Job: keep a chain pulley centred between its two lugs at the top of a lifting mast, one part on each side. 

Interfaces, from the pulley's mid-plane outward:
- a roller bearing whose inner ring is 30 mm wide, with a 25 mm bore and 34 mm outside;
- this part;
- a steel shim, 25 x 35 x 1 mm, swapped for 0.1 to 2 mm to suit the welded lugs;
- 0.2 mm of play;
- the lug's face, 21 mm from the mid-plane.

The pin through all of these is 24.98 mm in diameter. The pulley turns with the bearing's outer ring, is 34 mm wide, and leaves a 42 mm opening round the pin. Nothing that stands still may touch it. The pin carries the chain's pull; this part sees only light side thrust. Make 1,200 a year, for indoor use.

The stack fixes the length: 21 - 15 - 1 - 0.2 = 4.8 mm. The part is a plain ring of that length, turned and bored from S355 tube and faced on both ends, because its length sets the pulley's side play. The bearing's long bore on the pin keeps the pulley square.

The outside is 32 mm. That keeps contact within the bearing's 34 mm inner ring, and leaves 5 mm all round to the pulley's 42 mm opening. The bore is 25.3 mm, so the ring slides over the pin without a fit to hold; the pin needs no centring from it.

With only side thrust to bear, strength decides nothing. Tumbling takes off the burrs that would upset the shimming, and zinc keeps off rust.

CAD program (build123d, mm):

```python
"""Pulley spacer. Its face on the bearing's inner ring lies on z = 0, 15 mm out from the pulley's mid-plane; z points to the lug."""

from functools import cache
from build123d import *

PULLEY_PIN = 25
INNER_5005 = 30
LUG_GAP, PULLEY_SHIM, PULLEY_PLAY = 42, (35, 1), 0.2  # DIN 988 shims, chosen from 0.1 to 2 mm, take up where the welded lugs stand
PULLEY_SPACER = (LUG_GAP - INNER_5005) / 2 - PULLEY_SHIM[1] - PULLEY_PLAY
SUB = Mode.SUBTRACT
ON_BASE = (Align.CENTER, Align.CENTER, Align.MIN)


def rod(d, z0, z1, points=((0, 0),), mode=Mode.ADD, on=Location()):
    """Round bars from z0 to z1 of the frame on, in the part at hand."""
    with Locations(*[on * Pos(x, y, min(z0, z1)) for x, y in points]):
        Cylinder(d / 2, abs(z1 - z0), align=ON_BASE, mode=mode)


def bore(d, z0, z1, points=((0, 0),), on=Location()):
    rod(d, z0, z1, points, SUB, on)


@cache
def make_pulley_spacer():
    with BuildPart() as spacer:
        rod(32, 0, PULLEY_SPACER)
        bore(PULLEY_PIN + 0.3, 0, PULLEY_SPACER)
    return spacer.part


result = make_pulley_spacer()
```
